Each pole of a fused isolating switch needs a front cover that keeps fingers off a live fuse yet lets the electrician see it and probe its ends. Heights are from the pole's middle, depths from the mounting plane.

- Hinges on two 6 mm pegs at height −51.5, depth 94; they stand 1.6 mm out from side faces 25.5 mm apart.
- Latches behind a sill at the top: rear edge at depth 94, lower edge at height 53.8. Only a screwdriver from the front may free it.
- Closes on a stepped rim. Seen from the front, its left side stands at depth 103.5 below height −8.5 and at 98.5 above it; its right side stands at 98.5 below height 8.5 and at 103.5 above it. Openings break both sides: down to depth 72 within heights ±5, and down to 81.5 from 39.5 to 46 above and below the middle. Past heights ±46 both sides stand at 103.5.
- Clears the fuse's grip lugs, which reach depth 118; the fuse body is 30 mm wide.
- Neighbouring covers repeat every 36 mm; depth limit 140.
- Opens at least 90° and stays attached.
- Openings too small for a finger; flame-retardant; warm cabinet air.
- 60,000 a year.

Seeing the fuse calls for a clear material, and a snap latch for a tough one, so I choose flame-retardant polycarbonate, moulded in a polished tool. Walls are 1.6 mm. The cover is 35.4 mm wide, which leaves 0.6 mm to its neighbour, and its face at depth 126 clears the grip lugs.

Two ears, 1.9 mm thick with closed 6.2 mm eyes, spring sideways over the pegs; ramps inside them lead the pegs in. Closed eyes keep the cover on when it hangs open. They need a side core each.

The catch is a tongue about 30 mm long and 3 mm thick at its root. It hooks 1.8 mm behind the sill, which strains it by 1.5 × 3 × 1.8/30² = 0.9 %, low enough for repeated use. A 15 × 3.5 mm window in the face lets a screwdriver press it down and also lets the tool form the hook. Two probe windows of 8.4 × 6.3 mm reach the fuse's ends but stop a finger.

CAD program (build123d, mm):

```python
"""Fuse cover."""

from build123d import *

PITCH = 36
WALL, DRAFT, PLAY, ROUND = 2, 0.5, 0.2, 0.6
SIDE = PITCH / 2
INNER = SIDE - WALL
SHOULDER = 39.5
END = 57.5
END_WALL = 3
TONGUE_TOP = 81
SHELL_FRONT, SHELL_RIM, RIM_STEP = 103.5, 98.5, 8.5
AIR_DEPTH, AIR_TOP = 81.5, 46
LABEL_SINK = 0.4
CATCH_EDGE = 94
PIVOT = (94, 51.5)
PIVOT_D = 6
COVER_FRONT, COVER_WALL, COVER_SIDE, COVER_NECK, COVER_END, COVER_HEEL = 126, 1.6, 17.7, 12.5, 57.8, 105.6
COVER_RIM = SHELL_RIM + PLAY
RIM_CUTS = [((-SIDE, SIDE, AIR_TOP - PLAY, COVER_END), SHELL_FRONT), ((0, SIDE, RIM_STEP - PLAY, COVER_END), SHELL_FRONT),  # box, depth
            ((-SIDE, 0, -SHOULDER, 1.5 - RIM_STEP), SHELL_FRONT + PLAY), ((-SIDE, SIDE, -SHOULDER - 1, 0.1 - SHOULDER), COVER_HEEL)]
PROBE_WINDOW, CATCH_WINDOW = (-4.2, 4.2, 20, 26.3), (-7.5, 7.5, 52.4, 55.95)
GRIP_TOP, GRIP_GROOVES, STIFFENER, STIFFENER_D = 60.2, (30.5, 33, 35.5), 33, 4
CATCH_HALF = 7.3
CATCH = [(49.4, 125), (55.6, 125), (55.6, 93.1), (52.4, 88), (50.3, 88)]  # height, depth
EAR, EAR_WIDTH, EAR_FRONT, EAR_LEAD = (13.1, 15), 12, 119, (1.3, 2.4)


def outline(points, radius=0):
    with BuildSketch() as sketch:
        Polygon(*points, align=None)
        if radius:
            fillet(sketch.vertices(), radius)
    return sketch.sketch


def about_x(points):
    return [*points, *[(x, -y) for x, y in reversed(points)]]


def about_y(points):
    return [*points, *[(-x, y) for x, y in reversed(points)]]


def rect(x0, x1, y0, y1):
    return outline([(x0, y0), (x1, y0), (x1, y1), (x0, y1)])


def disc(diameter, *centres):
    with BuildSketch() as sketch:
        with Locations(*centres or [(0, 0)]):
            Circle(diameter / 2)
    return sketch.sketch


def twice(sketch, about=Plane.XZ):
    return Sketch([*sketch.faces(), *sketch.mirror(about).faces()])


def prism(sketch, start, end, angle=DRAFT):
    """The sketch extruded along Z from start to end, narrowing by the draft angle."""
    root = Plane((0, 0, start), z_dir=(0, 0, end - start))
    solids = [Solid.extrude(Pos(Z=start) * face, (0, 0, end - start)) for face in sketch.faces()]
    return Part([s.draft(s.faces() - s.faces().filter_by(Plane.XY), root, angle) if angle else s for s in solids])


def pad(sketch, start, end, angle=DRAFT, on=Plane.XY):
    add(on * prism(sketch, start, end, angle))


def pocket(sketch, start, end, angle=DRAFT, on=Plane.XY):
    add(on * prism(sketch, start, end, angle), mode=Mode.SUBTRACT)


def room(sketch, start, end):
    """A drafted hollow with rounded corners."""
    hollow = prism(sketch, start, end).solid()
    return hollow.fillet(ROUND, hollow.edges() - hollow.edges().group_by(Axis.Z)[0])


def cover_outline(inset=0):
    side, neck, shoulder, end = (size - inset for size in (COVER_SIDE, COVER_NECK, SHOULDER, COVER_END))
    return outline(about_y(about_x([(neck, -end), (neck, -shoulder), (side, -shoulder)])))


def ear_outline():
    """An ear with a closed eye; it springs sideways over the pivot."""
    depth, height = PIVOT
    with BuildSketch() as ear:
        with Locations((-height, depth)):
            Circle(EAR_WIDTH / 2)
            Rectangle(EAR_WIDTH, EAR_FRONT - depth, align=(Align.CENTER, Align.MIN))
            Circle((PIVOT_D + PLAY) / 2, mode=Mode.SUBTRACT)
    return ear.sketch


def cover_room():
    tip = PIVOT[0] - EAR_WIDTH / 2
    lead_in = outline(about_y([(EAR[0] + EAR_LEAD[0], AIR_DEPTH), (EAR[0] + EAR_LEAD[0], tip), (EAR[0] - PLAY, tip + EAR_LEAD[1])]))
    return [room(cover_outline(COVER_WALL), COVER_RIM, COVER_FRONT - COVER_WALL), Plane.XZ * prism(lead_in, SHOULDER, TONGUE_TOP, 0),
            prism(rect(-EAR[0], EAR[0], -TONGUE_TOP, -SHOULDER), AIR_DEPTH, COVER_HEEL),
            *[prism(rect(*box), COVER_RIM, depth, 0) for box, depth in RIM_CUTS]]


def catch_window():
    return prism(rect(*CATCH_WINDOW), COVER_FRONT, CATCH_EDGE - PLAY)


inside = COVER_FRONT - COVER_WALL
with BuildPart() as catch:
    pad(outline(CATCH), -CATCH_HALF, CATCH_HALF, 0, Plane.YZ)
    pad(rect(-CATCH_HALF, CATCH_HALF, END - END_WALL, END - 1), SHELL_FRONT, inside, 0)
    add(prism(rect(-CATCH_HALF, CATCH_HALF, AIR_TOP, COVER_END), COVER_FRONT, AIR_DEPTH), mode=Mode.INTERSECT)
with BuildPart() as cover:
    pad(cover_outline(), COVER_RIM, COVER_FRONT)
    chamfer(cover.edges().group_by(Axis.Z)[-1], 0.5)
    for way in (1, -1):
        pad(ear_outline(), way * (COVER_NECK - 1), way * EAR[1], 0, Plane.YZ)
    add(cover_room(), mode=Mode.SUBTRACT)
    pad(rect(1 - COVER_NECK, COVER_NECK - 1, COVER_END - 1, GRIP_TOP), inside, COVER_FRONT)
    pad(disc(STIFFENER_D, (STIFFENER, inside)) & rect(0, SHOULDER, 0, inside), -INNER - 0.5, INNER + 0.5, 0, Plane.YZ)
    for height in GRIP_GROOVES:
        pocket(rect(-INNER, INNER, height - 0.6, height + 0.6), COVER_FRONT, COVER_FRONT - LABEL_SINK)
    pocket(twice(rect(*PROBE_WINDOW)), COVER_FRONT, inside)
    add(catch.part)
    add(catch_window(), mode=Mode.SUBTRACT)  # a screwdriver through it presses the catch down

result = cover.part
```
